- In an underwater thruster, a rust-prone steel hub on the propeller axle stands out of a cup of cast resin. This part keeps water off the hub, and gives the rotor a running face when the propeller pulls it outward.
- Hub: 20 mm across, with a set screw in its side 3.5 mm below its end. It rises from a wider disc, whose back lies in the resin 7 mm below the hub's end.
- Axle: 8 mm, passing on through the middle.
- Resin: its surface lies 4.5 mm below the hub's end. It is poured after this part is fitted.
- Opposite: a fixed bush whose face is 4.5 mm beyond the hub's end. A loose plastic washer, 15 × 8.25 × 1.5, lies before it, and the rotor needs 0.5 mm of end play.
- Load: up to 35 N in short bursts at about 3,000 rpm, wetted by sea water.
- 120 a year.

One cap does both jobs: a thimble over the hub whose roof is the running face. I turn it from 316 bar, which stands sea water and takes a smooth face for the plastic washer.

The skirt reaches 6 mm down from the hub's end, past the set screw and 1.5 mm below the resin's surface. The resin then closes the lower joint as it sets, and a bond inside closes the rest. At 22 mm outside and 20.1 inside, the skirt is just under 1 mm thick; it carries no load.

The roof is 2.5 mm thick. With the 1.5 mm washer, that leaves the 0.5 mm of end play before the bush. Its bore of 8.05 mm fits closely round the axle, so the bond line is thin.

On the washer's ring of 123 mm², 35 N is only 0.3 MPa, which suits a plastic washer in water for short bursts.

The model, in FreeCAD:

```python
"""Thrust collar. Bonded over the hub and its set screw. When the propeller pulls the rotor outward, it runs on the loose washer before the bush.
z runs outward along the axle; the hub's end, on which the roof sits, is at z = 17.9."""

import FreeCAD as App
import Part
from FreeCAD import Vector

SHAFT_D = 8
MAGNET_T = 6
MAGNET_SUNK = 1.5
COUPLING_T = 5
HUB_D = 20
HUB_L = 7
WET_GAP = 0.5
CASE_FLOOR = 0.8
CASE_BRIM = 2.5
FILM = 0.1
THIMBLE_D = 22
THIMBLE_T = 2.5
THIMBLE_DIP = 1.5
WET_Z = WET_GAP + CASE_FLOOR + FILM + MAGNET_T - MAGNET_SUNK
BRIM_Z, THIMBLE_Z = WET_Z + COUPLING_T + CASE_BRIM, WET_Z + COUPLING_T + HUB_L + THIMBLE_T


def section(*points):
    """The half section of a turned piece: (r, z), or (r, z, chamfer)."""
    corners = []
    for before, point, after in zip(points[-1:] + points[:-1], points, points[1:] + points[:1]):
        here = Vector(point[0], 0, point[1])
        if len(point) > 2:
            for p in (before, after):
                corners.append(here + (Vector(p[0], 0, p[1]) - here).normalize() * point[2])
        else:
            corners.append(here)
    return Part.Face(Part.makePolygon(corners + corners[:1]))


hub, bore, low, roof = HUB_D / 2 + 0.05, SHAFT_D / 2 + 0.025, BRIM_Z - THIMBLE_DIP, THIMBLE_Z - THIMBLE_T
profile = section((hub, low, 0.3), (THIMBLE_D / 2, low), (THIMBLE_D / 2, THIMBLE_Z, 0.5), (bore, THIMBLE_Z), (bore, roof, 0.3), (hub, roof))
collar = profile.revolve(Vector(0, 0, 0), Vector(0, 0, 1), 360)

result = collar
Part.show(result)
```
